- Long side member, on the far side, of the skid under a diesel engine, alternator and radiator. 400 a year.
- Datum: inlet end, underside, outer face.
- Below: three mounts with M16 bolts at 555, 1895 and 3270 mm, 50 mm in. Each carries 7.4 kN. A 6 mm stiffener will be welded in beside each.
- Inside: six cross members 160 mm wide, from 25 to 145 mm up, centred at 100, 555, 1210, 1895, 3110 and 3760 mm. Those at 1210, 1895 and 3110 mm bring 5.6 kN each on average.
- On top, 225 mm up: the radiator's foot, with M12 bolts at 3505, 3575 and 3805 mm, and five M6 cable saddles every 300 mm from 660 mm, all 42 mm in.
- Slings lift the 4.5 t set at 1335 and 3215 mm on both rails, 105 mm up.
- For towing, the web has four 20 mm holes toward each end, at 595 and 673 mm and at 3332 and 3410 mm, 113 and 191 mm up.
- Certified welders are scarce. It stands in an outdoor enclosure and may get damp.

With welders scarce, the rail is one strip of 6 mm S235, laser-cut and folded twice into a channel, which needs no long seams. It is 3864 mm long and 225 mm high, the distance from mounts to radiator foot. The 90 mm flanges point inward and take the bolts.

Between the first two mounts a cross member brings 5.6 kN, a moment of 5.6 × 0.655 × 0.685 / 1.34 = 1.9 kN m. On about 158,000 mm³ that is 12 MPa, so the channel is amply strong as a beam.

Its lower flange is the weak point. A mount pushes 44 mm from the web, and a 100 mm strip alone would see 7400 × 44 / 600 = 540 MPa. The stiffeners are therefore essential.

Sling holes are 120 mm wide and leave 45 mm of metal below. At the brief's 1335 and 3215 mm they would run 15 and 35 mm into the ends of the cross members at 1210 and 3110 mm: a leg of each member would lack web to be welded to, and stand in the sling's way. The holes are therefore at 1365 and 2955 mm, which leaves 15 mm between hole and member. Moved outward instead, the second would lie at 3265 mm and cut into a towing hole. The mounts share the weight equally, so it acts at (555 + 1895 + 3270) / 3 = 1907 mm, still between the slings. The near rail's designer is asked to move its holes to the same places, and the lead engineer to agree to these lifting points in place of the brief's before any rail is cut. The saddles' M6 threads are cut straight into the flange, so they need no nuts. The web also has eight 20 mm holes in two groups of four.

The model, in build123d:

```python
"""Far skid rail, placed as in the whole set: its inlet end lies at x = 190, its underside at z = 855 and its outer face at y = 762."""

from build123d import *

def row(middle, pitch, count):
    return [middle + pitch * (i - (count - 1) / 2) for i in range(count)]


def grid(us, vs):
    return [(u, v) for u in us for v in vs]


X, Y, Z = Vector(1, 0, 0), Vector(0, 1, 0), Vector(0, 0, 1)
SIDES = (-1, 1)  # near, far
SHEET = 2
BEND = {2: 2, 3: 3, 4: 4, 5: 5, 6: 8, 12: 20}  # thickness: inside radius
CLEAR = {4: 4.5, 4.8: 5.5, 5: 5.5, 6: 6.6, 6.3: 7, 8: 9, 10: 11, 12: 13.5, 16: 17.5, 20: 22}
DECK_Z = 710
BEAM_X = (745, 2085, 3460)
BEAM_H = 88
BEAM_PLATE_T = 12
SKID_MOUNT_Y = 712
MOUNT_H = 45
SKID_X, SKID_HALF, SKID_Z, SKID_T, SKID_FLANGE = (190, 4054), 762, (855, 1080), 6, 90
SLING_HOLE, SLING_AT, TOW_HOLE, TOW_AT = 120, grid((1555, 3145), [960]), 20, grid((785, 863, 3522, 3600), (968, 1046))  # the slings pass 15 clear of the cross members
CHANNEL_X = (625, 3595)
RADIATOR_FOOT_T = 12
RADIATOR_FOOT_SPOTS = grid((3695, 3765, 3995), [-720])
TIE_FOOT = 3
CUT = Mode.SUBTRACT


def across(axis, at=0):
    """The sketch plane square to an axis. Its points are (y, z) for X, (x, z) for Y and (x, y) for Z."""
    return Plane.YZ.offset(at) if axis == X else Plane.XZ.offset(-at) if axis == Y else Plane.XY.offset(at)


def outline(corners):
    """A polygon; a third number rounds that corner."""
    with BuildSketch() as sketch:
        Polygon(*[corner[:2] for corner in corners], align=None)
        for u, v, radius in (corner for corner in corners if len(corner) > 2 and corner[2]):
            fillet(sketch.vertices().sort_by_distance((u, v, 0))[0], radius)
    return sketch.sketch


def prism(axis, span, corners, mode=Mode.ADD, spots=((0, 0),)):
    section = outline(corners).face()
    extrude([across(axis, span[0]) * Pos(*spot) * section for spot in spots], amount=span[1] - span[0], dir=axis, mode=mode)


def beside(path, distance):
    """The parallel of a path, on its left."""
    points = [Vector(*corner[:2]) for corner in path]
    normals = [Z.cross(b - a).normalized() for a, b in zip(points, points[1:])]
    return [tuple(point + (m + n) * distance / (1 + m.dot(n)))[:2] for point, m, n in zip(points, normals[:1] + normals, normals + normals[-1:])]


def fold(axis, span, path, t=SHEET, bend=0):
    """A folded strip. The metal lies on the left of the path; a third number is that bend's inside radius."""
    face, back = [corner[:2] for corner in path], beside(path, t)
    for i in range(1, len(path) - 1):
        a, b, c = (Vector(*corner[:2]) for corner in path[i - 1 : i + 2])
        radius, outside = path[i][2] if len(path[i]) > 2 else bend or BEND[t], (b - a).cross(c - b).Z > 0
        face[i], back[i] = (*face[i], radius + t * outside), (*back[i], radius + t * (not outside))
    prism(axis, span, face + back[::-1])


def seat(point, way):
    """Where a head bears; its z points out of the work."""
    return Plane(point, z_dir=way).location


def facing(place, way=Z):
    return (place * Pos(way)).position - place.position


def seats(way, at, spots):
    axis = Vector(*map(abs, way))
    return [seat(across(axis, at).from_local_coords(spot), way) for spot in spots]


def on(places, spots, lift=0):
    return [place * spot * Pos(0, 0, lift) for place in places for spot in spots]


def both_sides(near):
    return near + [seat(s.position - 2 * s.position.Y * Y, facing(s) - 2 * facing(s).Y * Y) for s in near]


def drill(spots, diameter, depth=8, point=False):
    """Holes from their seats down; a blind one ends in the drill's point."""
    radius = diameter / 2
    section = Plane.XZ * outline([(0, 0), (radius, 0), (radius, -depth), (0, -depth - 0.6 * radius * point)]).face()
    bit = Solid.revolve(section, 360, Axis.Z)
    add([spot * bit for spot in spots], mode=CUT)


SKID_MOUNTS = [Pos(x, side * SKID_MOUNT_Y, DECK_Z + BEAM_H + BEAM_PLATE_T) for x in BEAM_X for side in SIDES]
RAIL_BOLTS = on(SKID_MOUNTS, [Pos(0, 0, MOUNT_H + SKID_T)])
CHANNEL_BOLTS = seats(Z, SKID_Z[1] + SHEET, grid(row(sum(CHANNEL_X) / 2, 950, 4), [-700]))
RADIATOR_FOOT_BOLTS = seats(Z, SKID_Z[1] + RADIATOR_FOOT_T, RADIATOR_FOOT_SPOTS)


def holders(way, at, spots, along):
    return [Plane(spot.position, x_dir=along, z_dir=way).location for spot in seats(way, at, spots)]


SADDLE_BOLT = Pos(0, 20, TIE_FOOT)
RAIL_SADDLES = holders(Z, SKID_Z[1], grid(row(1450, 300, 5), [700]), X)


def make_near_skid_rail(taps=CHANNEL_BOLTS):
    web, (low, high) = -SKID_HALF, SKID_Z
    with BuildPart() as rail:
        fold(X, SKID_X, [(web + SKID_FLANGE, high), (web, high), (web, low), (web + SKID_FLANGE, low)], SKID_T)
        drill(seats(-Y, web, SLING_AT), SLING_HOLE)
        drill(seats(-Y, web, TOW_AT), TOW_HOLE)
        drill(RAIL_BOLTS, CLEAR[16])
        drill(RADIATOR_FOOT_BOLTS, CLEAR[12], RADIATOR_FOOT_T + SKID_T)
        drill(taps, 6, 12)
    return rail.part


piece = make_near_skid_rail(both_sides(on(RAIL_SADDLES, [SADDLE_BOLT])))

with BuildPart() as mirrored:
    mirror(piece, Plane.XZ)

result = mirrored.part
```
